- Job: the rear cross member of a palletiser's floor frame. It also takes in the machine's supplies.
- It joins two steel side beams, 100 mm high, whose inner faces are 570 mm apart. Top and bottom are flush with them.
- A 5 mm deck lies on top, with M5 screws at -240, -170, 30 and 230 mm from mid-length.
- Three panel fittings enter from the rear at half height: mains M32 x 1.5 at -60 mm, signals M25 x 1.5 at 0, air M16 x 1 at 50 mm. Their barrels are 12, 12 and 28 mm long.
- Leads of 13, 9 and 8 mm go straight on toward the middle of the machine and must not chafe.
- Indoors, dusty, 5 to 40 °C.
- 60 a year.

The member has to tie the beams together and let three supplies pass through it. A closed box does both, so I use S235 tube, 80 x 100 x 6 mm, sawn square to 570 mm and welded between the beams. An open channel would twist more easily.

The 6 mm wall takes the threads directly. M32 x 1.5 gets four turns and the M5 deck screws get seven, so no nuts are needed inside a closed tube.

The 80 mm depth swallows the longest barrel, 28 mm, with room for the lead behind it. In the front wall each lead leaves through a 34 mm hole that takes a rubber grommet. All three holes are the same size, so one grommet serves. The closest two still have 16 mm of steel between them.

The model, in CadQuery:

```python
"""Rear member."""

import cadquery as cq

BASE_W = 730
BEAM_W, BEAM_H, BEAM_WALL, BEAM_R = 80, 100, 6, 10
CROSS_L = BASE_W - 2 * BEAM_W
CROSS_SCREWS = (-240, -170, 30, 230)
INLETS = {"mains": (-60, 32), "signal": (0, 25), "air": (50, 16)}  # place and thread in the rear member
INLET_WAY = 34


def cross_member():
    bore = (
        cq.Workplane("XY")
        .box(BEAM_W - 2 * BEAM_WALL, CROSS_L, BEAM_H - 2 * BEAM_WALL)
        .edges("|Y")
        .fillet(BEAM_R - BEAM_WALL)
    )
    screws = (
        cq.Workplane("XY", origin=(0, 0, BEAM_H / 2))
        .pushPoints([(0, y) for y in CROSS_SCREWS])
        .circle(5 / 2)
        .extrude(-(BEAM_WALL + 1))
    )
    return (
        cq.Workplane("XY")
        .box(BEAM_W, CROSS_L, BEAM_H)
        .edges("|Y")
        .fillet(BEAM_R)
        .cut(bore)
        .cut(screws)
    )


member = cross_member()
for y, thread in INLETS.values():
    member = member.cut(
        cq.Workplane("YZ", origin=(-BEAM_W / 2, y, 0)).circle(thread / 2).extrude(BEAM_WALL + 1)
    )
    member = member.cut(
        cq.Workplane("YZ", origin=(BEAM_W / 2, y, 0)).circle(INLET_WAY / 2).extrude(-(BEAM_WALL + 1))
    )

result = member
```
